Two rotors of a drone sit on a metal beam under its wing. Design the fairing's upper half. The datum lies midway between the rotor axes, on the parting with the lower half.

- Beam: 30 mm wide, top 15 mm up, from 440 ahead to 510 mm behind.
- Round motor seats, 38 mm across, rise 6.5 mm from the beam, 415 mm ahead and behind. The motors are 56 mm wide.
- Motor leads come up 372 mm ahead and behind, through 14 mm grommets.
- Posts of 12 x 16 mm come down 96 ahead and 65 mm behind; a 12 x 40 mm plug sits 1 mm behind.
- A 20 mm tail tube, centred on the parting, runs from the beam's rear end out through the fairing's.
- The wing covers 133 ahead to 144 mm behind. Its underside is 20.2 mm up at 50 ahead, 24.4 at 65 behind and 26.7 at 100 behind.

The closed fairing takes 0.8 N m of twist. Sun, rain, downwash. 120 a year.

The beam carries the bending, so the fairing needs only to be smooth, light and closed. It is vacuum-formed in ASA, which stands weather, with a 1.2 mm wall. One long shallow shell, at most 27 mm deep, leaves its mould easily.

It is 42 mm wide along most of its 1072 mm and swells to 56 mm under the motors, to match them. Its top dips under the wing and rises again ahead and behind. It clears the wing by 0.8 mm at 50 ahead, by only 0.5 mm at 65 behind and by 1 mm at 100 behind.

The openings are routed afterwards: 39 mm for the seats, 14 mm for the grommets, and slots with 0.8 mm round the posts and 1.5 mm round the plug. The posts and plug then locate on the beam, not on the skin.

Away from the openings the closed section holds about 1200 mm², so 0.8 N m shears it with under 0.3 MPa.

CAD program (CadQuery, mm):

```python
"""Boom shell upper."""

import math
import cadquery as cq

BOOM_WALL = 1.2
DRAFT = 1.5
SEAM = 0.09
POST_W = 12
POST_L = 16
BOOM_Z, ROTOR_Y = 607, 415
BOOM = [(-502, 4, 603.5, 610.5, 2), (-498, 9.5, 599.5, 615, 2), (-488, 16, 596, 620.5, 2.1), (-465, 23.5, 593, 626, 2.6), (-415, 28, 592, 627.5, 3.4),
        (-360, 23.5, 593, 627, 3.3), (-300, 21, 593, 627, 3.3), (-210, 21, 593, 627, 3.3), (-170, 21, 593, 630, 3.3), (-142, 21, 593, 632, 3.3),
        (-112, 21, 593, 628.5, 3.3), (-60, 21, 593, 626.3, 3.4), (0, 21, 593, 627.3, 3.4), (100, 21, 593, 632.7, 3.4), (150, 21, 593, 634, 3.3),
        (230, 21, 593, 627, 3.3), (300, 21, 593, 627, 3.3), (360, 23.5, 593, 627, 3.3), (415, 28, 592, 627.5, 3.4), (470, 23, 593, 627, 3.3),
        (515, 20.5, 593, 626.5, 3.1), (545, 15.5, 594.3, 622, 2.4), (570, 12, 595, 619, 2)]
LEADS_Y = 372
LEAD_D = 14
BOOM_PLUG = (POST_W, 40)
BOOM_PLUG_Y = 1
POSTS = {"Front post": (-96, 657.5), "Rear post": (65, 652)}  # y, top
SEAT_D = 38
SIDES = (1, -1)  # port, starboard
sin, cos, tan = (lambda a, f=f: f(math.radians(a)) for f in (math.sin, math.cos, math.tan))


def bisect(values, s):
    """How many of the rising values are at or below s."""
    return sum(v <= s for v in values)


def accumulate(steps):
    """The running totals of the steps."""
    totals = [steps[0]]
    for step in steps[1:]:
        totals.append(totals[-1] + step)
    return totals


def row_at(rows, s):
    """The row at s, on curves that pass through the given rows and never overshoot them."""
    k = min(max(bisect([r[0] for r in rows], s) - 1, 0), len(rows) - 2)
    rate = lambda j, i: (rows[j + 1][i] - rows[j][i]) / (rows[j + 1][0] - rows[j][0])

    def slope(j, i):
        if j in (0, len(rows) - 1):
            return rate(min(j, len(rows) - 2), i)
        p, q = rate(j - 1, i), rate(j, i)
        return 2 * p * q / (p + q) if p * q > 0 else 0

    a, b = rows[k], rows[k + 1]
    h = b[0] - a[0]
    t = (s - a[0]) / h
    return [(1 + 2 * t) * (1 - t) ** 2 * a[i] + t * (1 - t) ** 2 * h * slope(k, i) + t * t * (3 - 2 * t) * b[i] + t * t * (t - 1) * h * slope(k + 1, i) for i in range(1, len(a))]


def inset(rows, y, wall):
    """The row at y, wall under the outside."""
    half, low, high, *full = row_at(rows, y)
    lean = [wall * math.hypot(1, b - a) for a, b in zip(row_at(rows, y - 0.5), row_at(rows, y + 0.5))]
    return half - lean[0], low + lean[1], high - lean[2], *(n + (n - 2) * wall / (0.6 * half) for n in full)


def evenly(points, count):
    run = accumulate([0, *(math.dist(a, b) for a, b in zip(points, points[1:]))])
    spots = [(bisect(run, s := run[-1] * k / count) - 1, s) for k in range(1, count)]
    return [points[0], *(tuple(a + (b - a) * (s - run[i]) / (run[i + 1] - run[i]) for a, b in zip(points[i], points[i + 1])) for i, s in spots), points[-1]]


def arch(start, end, height, first, second, count=24):
    """Points (across, up) of a half section, with draft at both feet."""
    points = []
    for k in range(401):
        t = 180 * k / 400 - 90
        power = 2 / (second if t > 0 else first)
        up = (height - SEAM) * cos(t) ** power if 0 < k < 400 else 0
        points.append(((start + end) / 2 + math.copysign(abs(sin(t)) ** power, t) * ((end - start) / 2 - up * tan(DRAFT)), SEAM + up))
    return evenly(points, count)


def half_section(points, past=0):
    """A curve closed along the parting, or carried on past it with draft."""
    points = [cq.Vector(*p) for p in points]
    a, b = points[0], points[-1]
    corners = [b, a]
    if past:
        down = cq.Vector(0, 0, -past)
        flare = (b - a).normalized() * (past * tan(DRAFT))
        corners = [b, b + down + flare, a + down - flare, a]
    curve = cq.Edge.makeSpline(points, parameters=list(range(len(points))))
    return cq.Wire.assembleEdges([curve, *(cq.Edge.makeLine(p, q) for p, q in zip(corners, corners[1:]))])


def stations(start, end, step):
    """Places for a loft's sections, closer together at both ends."""
    count, ends = max(round((end - start) / step) - 1, 1), (0, step / 16, step / 5)
    return [*(start + e for e in ends), *(start + step / 2 + (end - start - step) * k / count for k in range(count + 1)), *(end - e for e in ends[::-1])]


def boom_points(y, wall=0):
    half, _, high, full = inset(BOOM, y, wall)
    return [(x, y, z) for x, z in arch(-half, half, high - BOOM_Z, full, full, 16)]


def boom_half(wall=0, past=0, beyond=0):
    """The upper half of a boom's fairing, its parting at z = 0."""
    start = BOOM[0][0] + wall
    nose = accumulate([start, 1, 1.5, 2, 2.5, 3, 4, 4, 5, 6, 7])
    sections = [half_section(boom_points(y, wall), past) for y in nose + stations(nose[-1], BOOM[-1][0] + beyond, 12)[3:]]
    return cq.Workplane(obj=cq.Solid.makeLoft(sections))


# Motor seats, motor leads, posts and cables
seats = cq.Workplane("XY").pushPoints([(0, way * ROTOR_Y) for way in SIDES]).circle(SEAT_D / 2 + 0.5).extrude(40)
leads = cq.Workplane("XY").pushPoints([(0, way * LEADS_Y) for way in SIDES]).circle(LEAD_D / 2).extrude(40)
posts = (
    cq.Workplane("XY")
    .pushPoints([(0, y) for y, _ in POSTS.values()])
    .rect(POST_W + 1.6, POST_L + 1.6)
    .extrude(40)
    .edges("|Z")
    .fillet(1.6)
)
boom_plug_way = (
    cq.Workplane("XY")
    .center(0, BOOM_PLUG_Y)
    .rect(*(size + 2 * 1.5 for size in BOOM_PLUG))
    .extrude(40)
    .edges("|Z")
    .fillet(4)
)

result = (
    boom_half()
    .cut(boom_half(BOOM_WALL, 1, 1))
    .cut(seats)
    .cut(leads)
    .cut(posts)
    .cut(boom_plug_way)
)
```
